Seals a square cable receptacle against the metal face it is screwed to. The same piece serves two places on a motor. Sizes are about the receptacle's axis.

- Receptacle flange: 38.1 mm square, corner radius 3.5 mm, with a 28.6 mm shell passing through the joint
- Four M3 screws on a 29.4 mm square
- First face: flat, with a round opening of about 30 mm
- Second face: an opening 34 mm square, with metal left round the screws
- Gap between flange and face when tight: 0.8 mm
- Must keep out water at IP67, and stand oil mist and coolant
- Volume: 24,000 a year

Oil and coolant call for NBR. The piece is flat, so it is cut from sheet on a steel-rule die, which is cheap to make and quick to run.

Sheet of 1 mm is squeezed to the 0.8 mm gap, or 20 %. The second face decides the outline: its opening leaves a land only about 2 mm wide inside the flange's edge. The gasket therefore takes the flange's full 38.1 mm square and its 3.5 mm corners.

The bore is 30 mm. It clears the shell by 0.7 mm all round, so the rubber isn't caught when the receptacle goes in, and leaves about 4 mm of rubber between the bore and each screw hole. Those holes are 3.4 mm, and the screws keep the gasket in place. It has no top or bottom, so it can't be fitted wrongly.

The part in build123d (millimetres):

```python
"""Receptacle gasket."""

from build123d import *

CLEARANCE = {2: 2.2, 2.5: 2.7, 3: 3.4, 4: 4.5, 5: 5.5, 6: 6.6}
SOCKET_W = 38.1
SOCKET_R = 3.5
SOCKET_HOLES = 29.4
SOCKET_M = 3
SHELL_HOLE_D = 30
GASKET_T = 1
SOCKET_CORNERS = [(a * SOCKET_HOLES / 2, b * SOCKET_HOLES / 2) for a, b in ((1, 1), (-1, 1), (-1, -1), (1, -1))]

with BuildPart() as gasket:
    with BuildSketch():
        RectangleRounded(SOCKET_W, SOCKET_W, SOCKET_R)
        Circle(SHELL_HOLE_D / 2, mode=Mode.SUBTRACT)
        with Locations(SOCKET_CORNERS):
            Circle(CLEARANCE[SOCKET_M] / 2, mode=Mode.SUBTRACT)
    extrude(amount=GASKET_T)

result = gasket.part
```
